Design the drive wheel body of a 2.8 kg floor robot; 100,000 are needed a year. Datum: the wheel's mid-plane on its axis, z toward the gearbox.

- Tyre: soft, 16 mm wide, moulded with a 58.2 mm bore. It has twelve slots 5.2 mm wide out to radius 30.3, six in each half at 60°, the row at z < 0 turned by 37.5° about z from the other. It must neither slip round nor creep off sideways.
- Axle: 7.85 mm across with flats 6 mm apart at z = 8, narrowing by 0.6° a side to 7.70 and 5.85 mm at its end, z = 1. A moulding scar may stand on its end, 2.5 mm off centre, midway between the flats.
- A 2.9 mm tapping screw with a 5.5 mm head enters the axle's end from the far side.
- A felt washer, 15 mm across, lies against the hub at z = 8.
- Load: 14 N and up to 0.6 N m, both ways, with dust and hair about.

The torque passes from two flats to a rubber-like tyre, so both ends of that path are shaped to lock.

The rim is 59 mm across, which stretches the tyre by 0.4 mm a side. Twelve keys, 5 mm wide and 1 mm high, stand in two staggered rows. They drive the tyre, and because each row ends at mid-width they also hold it both ways sideways.

The axle's seat is 7 mm deep with 0.1 mm of play. At 0.6 N m the loaded halves of the flats see about 10 MPa on average and twice that at their edges, which ABS carries. A small slot in the seat's floor clears the scar. The screw clamps through a 2 mm floor, with its head sunk in the hub.

ABS is moulded with a 2 mm rim, a 2 mm web in mid-plane and six 1.3 mm spokes on each side. The mould parts at mid-rim, where the tyre hides the gate.

CAD program (CadQuery, mm):

```python
"""Wheel."""

import math

import cadquery as cq

THIN = 2.0
DRAFT = 1.0
THIN_R = THIN / 2
CLEAR = 3.2
WHEEL_WIDTH = 16
RIM_D = 59
TYRE_KEYS, TYRE_KEY, TYRE_LUGS = 6, (5, 1), 24  # on each half of the rim, staggered: they drive the tyre and hold it both ways sideways
WHEEL_HUB_D, SPOKES, SPOKE_WIDTH = 13.4, 6, 1.3
SHAFT_D = 7.85
SHAFT_FLATS = 6


def double_d(d, flats, z0, z1, draft):
    """A shaft with two flats that is full size at z0 and narrows toward z1."""
    plane = cq.Workplane("XY", origin=(0, 0, z0))
    flat = plane.rect(flats, d + 2).extrude(z1 - z0, taper=draft)
    return plane.circle(d / 2).extrude(z1 - z0, taper=draft).intersect(flat)


def tyre_keys(width, height, start):
    """The keys on the upper half of the rim. Each lies under one of the tyre's tread blocks, of which each half has TYRE_LUGS."""
    envelope = cq.Workplane("XY").circle(RIM_D / 2 + height).extrude(half, taper=DRAFT)
    return (
        cq.Workplane("XY")
        .polarArray(RIM_D / 2, start, 360, TYRE_KEYS)
        .rect(3, width)
        .extrude(half, taper=DRAFT)
        .intersect(envelope)
    )


def field_corner(radius, side):
    """Where a spoke's flank meets the circle of that radius."""
    angle = math.pi / SPOKES - math.asin(SPOKE_WIDTH / 2 / radius)
    return (radius * math.cos(angle), side * radius * math.sin(angle))


half, r = WHEEL_WIDTH / 2, RIM_D / 2
hub_r, field_r = WHEEL_HUB_D / 2, r - THIN

field = (  # between hub, rim and spokes
    cq.Sketch()
    .arc(field_corner(field_r, -1), (field_r, 0), field_corner(field_r, 1))
    .segment(field_corner(field_r, 1), field_corner(hub_r, 1))
    .arc(field_corner(hub_r, 1), (hub_r, 0), field_corner(hub_r, -1))
    .segment(field_corner(hub_r, -1), field_corner(field_r, -1))
    .assemble()
    .vertices()
    .fillet(THIN_R + 0.5)
)

wheel = (
    cq.Workplane("XZ")
    .polyline([
        (CLEAR / 2, -1), (5.3, -1), (5.4, 0.5 - half), (r - 5, 0.5 - half),
        (r - 4, -half), (r - 0.1, -half), (r, 0), (r - 0.1, half), (r - 4, half),
        (r - 9, half - 2.5), (10, half - 2.5), (6.5, half), (CLEAR / 2, half),
    ])
    .close()
    .revolve(360, (0, 0, 0), (0, 1, 0))
    .edges(cq.selectors.RadiusNthSelector(1))  # the inner corner of the recess under the hub
    .fillet(0.5)
)

# A pocket whose floor meets its walls with a radius, on both sides of the web
basin = (
    cq.Workplane("XY", origin=(0, 0, -half))
    .placeSketch(field)
    .extrude(half - THIN / 2, taper=DRAFT)
    .faces(">Z")
    .edges()
    .fillet(THIN_R)
)
for i in range(SPOKES):
    lower = basin.rotate((0, 0, 0), (0, 0, 1), i * 360 / SPOKES)
    wheel = wheel.cut(lower).cut(lower.mirror("XY"))

wheel = wheel.union(tyre_keys(*TYRE_KEY, 0))
wheel = wheel.union(tyre_keys(*TYRE_KEY, 2.5 * 360 / TYRE_LUGS).mirror("XY"))

wheel = wheel.cut(double_d(SHAFT_D + 0.1, SHAFT_FLATS + 0.1, half, 1, 0.6))
gate = cq.Workplane("XY", origin=(0, 0, 1)).slot2D(7.6, 2.8, 90).extrude(0.3 - 1, taper=DRAFT)
wheel = wheel.cut(gate)  # clears the gate on the axle's end

result = wheel
```
